This is the lowest link of a welding arm: it stands on an insulating disc and carries the first joint 80 mm higher. With the centre of its underside as datum, the disc has a centring boss 75.8 mm across and 4 mm high, M6 bolts in insulating cups 16 mm across with 8 mm shanks on a 110 mm circle at 0, 90, 180 and 270°, and two 8 mm dowels at 45 and 210° that rise 7 mm. The joint, 90 mm across, enters from above with a spigot of 81.96 x 7.5 mm; 4 mm below the rim it has eight M3 radial threads, the first at 22.5°, and a 4 mm pin at 0° stands out 2.5 mm. The joint can twist or tilt the foot with 107 N·m, a loop of the arm's leads needs about 60 mm of clear width inside, and 300 are made a year.

Everything here is round except the bolt seats, so the foot is turned from thick 6061 tube. At 300 a year that needs no casting tool. Milling and drilling follow, then paint on the outside only. Socket, pin slot, bore and dowel holes are masked, for the spigot has just 0.04 mm of play and the dowels 0.02 mm, which a coat of paint would fill.

The base is 128 mm across, enough to surround the bolt circle. A cone narrows it to the joint's 90 mm. The 76 mm bore fits the disc's boss and leaves room for the loop of leads.

Four scallops are milled down to 17 mm above the base, with an 8.5 mm radius round each bolt, so a 16 mm cup drops in. Tilting pulls one bolt with 107 / (2 x 0.055) = 970 N. Twisting puts the same force on each dowel: 970 / (8 x 7) = 17 MPa.

The upper socket is 82 mm in bore and 7.5 mm deep, with a slot for the pin and eight countersunk holes. A 1 mm rebate outside leaves room for a cover band over the screws.

The model, in CadQuery:

```python
"""Foot."""

import math
import cadquery as cq

CLEAR = {2.5: 2.9, 3: 3.4, 4: 4.5, 5: 5.5, 6: 6.6, 8: 9}
SUNK = 2.24  # head of an ISO 10642 screw over its thread
SHOULDER_HEIGHT = 140
LEAD = 0.5
PIN = 4
PIN_PLAY = 0.02
WALL = 4
SOCKET, BAND = 7.5, 1  # depth of a coupling socket; thickness of the band over its screws
COUPLING_SCREW = 3
COUPLING_AT = 4
KEY_SLOT = 6


class Size:
    """A joint module. Z is its axis, toward the output; X is its branch; the origin is where the two cross."""

    def __init__(self, r, front, screws):
        self.r = r  # outside radius
        self.front = front  # to the next link's face
        self.screws = screws  # in each ring

    bore = property(lambda s: 2 * (s.r - WALL))
    angles = property(lambda s: [(k + 0.5) * 360 / s.screws for k in range(s.screws)])


LARGE = Size(45, 60, 8)
FOOT_D, FOOT_RIM, FOOT_CONE, FOOT_BORE = 128, 10, (61, 19, 69), 76  # the cone: radius, from, to
FOOT_CIRCLE, FOOT_HOLE, SCALLOP_R, SCALLOP_FLOOR = 110, 8.2, 8.5, 17
FOOT_DOWEL = 8
FOOT_DOWEL_IN = 7
FOOT_DOWEL_ANGLES = (45, 210)
FOOT_HEIGHT = SHOULDER_HEIGHT - LARGE.front


def polar(r, angle):
    return r * math.cos(math.radians(angle)), r * math.sin(math.radians(angle))


def spread(count, first=0):
    return [first + k * 360 / count for k in range(count)]


FOOT_ANGLES = spread(4)


def coupling_screw(s):
    """The hole and countersink of a radial screw along X, in a socket whose mouth is z = 0 and looks up."""
    head, hole = SUNK * COUPLING_SCREW, CLEAR[COUPLING_SCREW]
    inner, outer = s.r - BAND - WALL, s.r + LEAD
    sink = (head - hole) / 2 + BAND + LEAD
    return (
        cq.Workplane("XZ", origin=(0, 0, -COUPLING_AT))
        .polyline([(inner, 0), (inner, hole / 2), (outer - sink, hole / 2), (outer, hole / 2 + sink), (outer, 0)])
        .close()
        .revolve(360, (0, 0), (1, 0))
    )


FOOT_OUTSIDE = [(FOOT_D / 2 - LEAD, 0), (FOOT_D / 2, LEAD), (FOOT_D / 2, FOOT_RIM), (FOOT_CONE[0], FOOT_CONE[1]), (LARGE.r, FOOT_CONE[2]), (LARGE.r, FOOT_HEIGHT - SOCKET), (LARGE.r - BAND, FOOT_HEIGHT - SOCKET), (LARGE.r - BAND, FOOT_HEIGHT)]
FOOT_SOCKET = [(LARGE.bore / 2 + LEAD, FOOT_HEIGHT), (LARGE.bore / 2, FOOT_HEIGHT - LEAD), (LARGE.bore / 2, FOOT_HEIGHT - SOCKET), (FOOT_BORE / 2, FOOT_HEIGHT - SOCKET)]
SCALLOP_ROOT = FOOT_CIRCLE / 2 - SCALLOP_R * math.sqrt(2)

foot = (
    cq.Workplane("XZ")
    .polyline([(FOOT_BORE / 2, 0), *FOOT_OUTSIDE, *FOOT_SOCKET])
    .close()
    .revolve(360, (0, 0), (0, 1))
)

# the slot for the spigot's pin and the screw holes
slot_from, slot_to = LARGE.bore / 2 - 1, LARGE.r - BAND / 2
foot = foot.cut(
    cq.Workplane("XY", origin=(slot_from, 0, FOOT_HEIGHT - KEY_SLOT))
    .box(slot_to - slot_from, PIN + PIN_PLAY, KEY_SLOT, centered=(False, True, False))
)
screw = coupling_screw(LARGE).translate((0, 0, FOOT_HEIGHT))
for angle in LARGE.angles:
    foot = foot.cut(screw.rotate((0, 0, 0), (0, 0, 1), angle))

tangent_x, tangent_y = FOOT_CIRCLE / 2 - SCALLOP_R / math.sqrt(2), SCALLOP_R / math.sqrt(2)
scallop = (
    cq.Workplane("XY", origin=(0, 0, SCALLOP_FLOOR))
    .moveTo(SCALLOP_ROOT + 30, -30)
    .lineTo(tangent_x, -tangent_y)
    .threePointArc((FOOT_CIRCLE / 2 - SCALLOP_R, 0), (tangent_x, tangent_y))
    .lineTo(SCALLOP_ROOT + 30, 30)
    .close()
    .extrude(FOOT_HEIGHT)
)
for angle in FOOT_ANGLES:
    foot = foot.cut(scallop.rotate((0, 0, 0), (0, 0, 1), angle))

foot = foot.cut(
    cq.Workplane("XY")
    .pushPoints([polar(FOOT_CIRCLE / 2, a) for a in FOOT_ANGLES])
    .circle(FOOT_HOLE / 2)
    .extrude(SCALLOP_FLOOR)
)
foot = foot.cut(
    cq.Workplane("XY")
    .pushPoints([polar(FOOT_CIRCLE / 2, a) for a in FOOT_DOWEL_ANGLES])
    .circle((FOOT_DOWEL + PIN_PLAY) / 2)
    .extrude(FOOT_DOWEL_IN + 1)
)

result = foot
```
